Loose charcoal grains inside a cryopump must not reach its relief valve, so the valve's port gets an extension into the vessel that carries a fine mesh thimble. Taking the underside of the vessel's base plate as datum, the port ends flush there as a ring 17.9 mm outside and 15.5 mm inside; the thimble is 40 mm long with an 18 mm bore, needs 8 mm of overlap, and must stay at least 3 mm from a cold shield 75 mm away. The pump may be mounted inlet up, when grains lie on the plate; the part sees high vacuum and outflowing gas but no pressure difference to speak of, and 300 are used per year.

All this part does is hold the mesh away from the plate and lead gas to the port, so a piece of stock tube is enough: stainless 304, 18 × 1 mm, sawn to 25 mm.

The outside diameter fits the thimble. The end, 16 to 18 mm across, meets the port's 15.5 to 17.9 mm ring almost edge to edge, so it can be welded on without a collar. The 16 mm bore is wider than the port and does not throttle it.

Of the 25 mm length, 8 mm lies inside the thimble. The other 17 mm keeps the thimble's rim above grains lying on the plate when the inlet faces up, and gives the torch room at the port. The closed end of the mesh then stands 25 − 8 + 40 = 57 mm from the plate, 18 mm short of the cold shield.

CAD program (CadQuery, mm):

```python
"""Standpipe."""

import cadquery as cq

PORT_HOLE = 18
STANDPIPE_L = 25
STANDPIPE_WALL = 1

inside = PORT_HOLE - 2 * STANDPIPE_WALL

result = cq.Workplane("XY").circle(PORT_HOLE / 2).circle(inside / 2).extrude(STANDPIPE_L)
```
